This housing holds the 950 W mains suction motor of a dust station, 0.95 kg at 30,000 rpm, and leads its exhaust air down and out. Heights are from the floor, positions from the motor's axis. The motor hangs between two rubber rings: the upper one, 113.6 mm across, lies at 152 to 163 mm, with a narrower lip that stands up to 169 mm, and the lower one, 42 mm across and 10 mm high, stands at 56.5 mm. Above, the flat floor of a bag chamber rests at 168 mm, squeezes that lip and brings three 3.9 mm screws at 63 mm radius, at 0 and ±122 degrees. Below are three posts for 2.9 mm screws: (37, -15) and (0, 33) with tops at 15 mm, and (-30, -25) at 37 mm. The motor's two leads leave downward, with receptacles that need a 12 mm hole. A foam for the exhaust, 8 mm thick with a 48 mm hole in its middle, lies on the housing's floor and closes round the leads. 100,000 stations a year; materials near mains must be flame retardant.

A round cup suits both the motor and the mould. I make it in flame-retardant ABS with a 2.5 mm wall. Its bore is 114 mm at the top and tapers with the draft, which leaves about 0.1 mm round the upper ring. A collar on the floor, 42.1 mm inside and 10 mm high, takes the lower ring, so the motor touches rubber only.

Fourteen slots of 22 × 5 mm in the floor give the exhaust about 1,460 mm². They leave out the places where legs and leads pass.

The posts differ in height, so the legs do too: two reach down to 15 mm and one ends at 37 mm. They are hollow, and their screws are driven from inside the cup before the motor goes in. Each leg blends into the floor with a fillet, as it carries the motor's vibration. Three ears at the rim continue downward as bosses for the chamber's screws.

CAD program (FreeCAD, mm):

```python
"""Motor capsule. Its origin is on the floor, on the station's upright axis; the motor's axis stands at (6, 5)."""

import math
import FreeCAD as App
import Part
from FreeCAD import Vector

WALL = 2
TOWER_WALL = 2.5
DRAFT = 0.6
FILLET = WALL / 2
TOWER_FILLET = TOWER_WALL / 2
TOWER_ROUND = TOWER_FILLET + TOWER_WALL
PASS = 3.2
HEAD_ROOM = 6.6
BIG_BOSS = 8
BIG_PILOT = 3.1
MOTOR, CAPSULE_R, CAPSULE_Z, CHAMBER_Z = (6, 5), 59.5, 54, 168
CAPSULE_LEGS, CAPSULE_EARS = [(43, -10, 15), (-24, -20, 37), (6, 38, 15)], [(63, a) for a in (0, 122, -122)]


def polar(r, angle, about=(0, 0)):
    return about[0] + r * math.cos(math.radians(angle)), about[1] + r * math.sin(math.radians(angle))


def stadium(wide, high, at=(0, 0)):
    x, y = at
    r = high / 2
    s = wide / 2 - r
    return Part.Face(Part.Wire([
        Part.LineSegment(Vector(x - s, y - r, 0), Vector(x + s, y - r, 0)).toShape(),
        Part.Arc(Vector(x + s, y - r, 0), Vector(x + s + r, y, 0), Vector(x + s, y + r, 0)).toShape(),
        Part.LineSegment(Vector(x + s, y + r, 0), Vector(x - s, y + r, 0)).toShape(),
        Part.Arc(Vector(x - s, y + r, 0), Vector(x - s - r, y, 0), Vector(x - s, y - r, 0)).toShape(),
    ]))


def drafted(d, at, start, end, draft=DRAFT, r=0):
    """A round solid from the level start, where it is widest, to the level end. r rounds its far edge."""
    height = abs(end - start)
    base = Vector(at[0], at[1], start)
    direction = Vector(0, 0, 1 if end > start else -1)
    if draft:
        solid = Part.makeCone(d / 2, d / 2 - height * math.tan(math.radians(draft)), height, base, direction)
    else:
        solid = Part.makeCylinder(d / 2, height, base, direction)
    if r:
        solid = solid.makeFillet(r, [e for e in solid.Edges if abs(e.CenterOfMass.z - end) < 0.01])
    return solid


def blend_foot(shape, d, at, z, foot):
    """Blends the round feature of diameter d into the floor that it stands on, at the level z."""
    centre = Vector(at[0], at[1], z)
    edges = [e for e in shape.Edges
             if e.CenterOfMass.distanceToPoint(centre) < 0.01 and abs(e.Length - math.pi * d) < 0.01]
    return shape.makeFillet(foot, edges)


CAPSULE_SCREWS = [polar(r, a, MOTOR) for r, a in CAPSULE_EARS]
CAPSULE_FLOOR = CAPSULE_Z + TOWER_WALL
MOTOR_LEAD = polar(44, 58, MOTOR)

wall = TOWER_WALL
capsule = drafted(2 * CAPSULE_R, MOTOR, CHAMBER_Z, CAPSULE_Z, r=TOWER_ROUND)
rim = drafted(2 * CAPSULE_R, MOTOR, CHAMBER_Z, CHAMBER_Z - wall, 0)
rim = rim.multiFuse([drafted(BIG_BOSS + 3, p, CHAMBER_Z, CHAMBER_Z - wall, 0) for p in CAPSULE_SCREWS]).removeSplitter()
capsule = capsule.fuse(rim).removeSplitter()
capsule = capsule.multiFuse([drafted(BIG_BOSS + 0.4, p, CHAMBER_Z - wall, CHAMBER_Z - 14) for p in CAPSULE_SCREWS]).removeSplitter()
capsule = capsule.cut(drafted(2 * (CAPSULE_R - wall), MOTOR, CHAMBER_Z, CAPSULE_FLOOR, r=TOWER_FILLET))
capsule = capsule.cut([drafted(BIG_PILOT + 0.1, p, CHAMBER_Z, CHAMBER_Z - 14) for p in CAPSULE_SCREWS])

capsule = capsule.fuse(drafted(46, MOTOR, CAPSULE_FLOOR, CAPSULE_FLOOR + 10)).removeSplitter()
capsule = blend_foot(capsule, 46, MOTOR, CAPSULE_FLOOR, FILLET)
capsule = capsule.cut(drafted(42.1, MOTOR, CAPSULE_FLOOR + 10, CAPSULE_FLOOR, r=FILLET))

for x, y, z in CAPSULE_LEGS:
    capsule = capsule.fuse(drafted(HEAD_ROOM + 4.6, (x, y), CAPSULE_Z, z)).removeSplitter()
    capsule = blend_foot(capsule, HEAD_ROOM + 4.6, (x, y), CAPSULE_Z, TOWER_FILLET)
    capsule = capsule.cut(drafted(HEAD_ROOM + 0.8, (x, y), CAPSULE_FLOOR, z + WALL))
    capsule = capsule.cut(drafted(PASS, (x, y), z, z + WALL, 0))

slot = stadium(22, 5, (41, 0)).extrude(Vector(0, 0, wall))
slots = [slot.rotated(Vector(0, 0, 0), Vector(0, 0, 1), a).translated(Vector(MOTOR[0], MOTOR[1], CAPSULE_Z))
         for a in (5, 20, 35, 115, 130, 145, 160, 175, 190, 250, 265, 280, 295, 310)]
capsule = capsule.cut(slots)
capsule = capsule.cut(drafted(12, MOTOR_LEAD, CAPSULE_Z, CAPSULE_FLOOR, 0))  # the lead's two receptacles pass here, and the foam closes round it

result = capsule.removeSplitter()
Part.show(result)
```
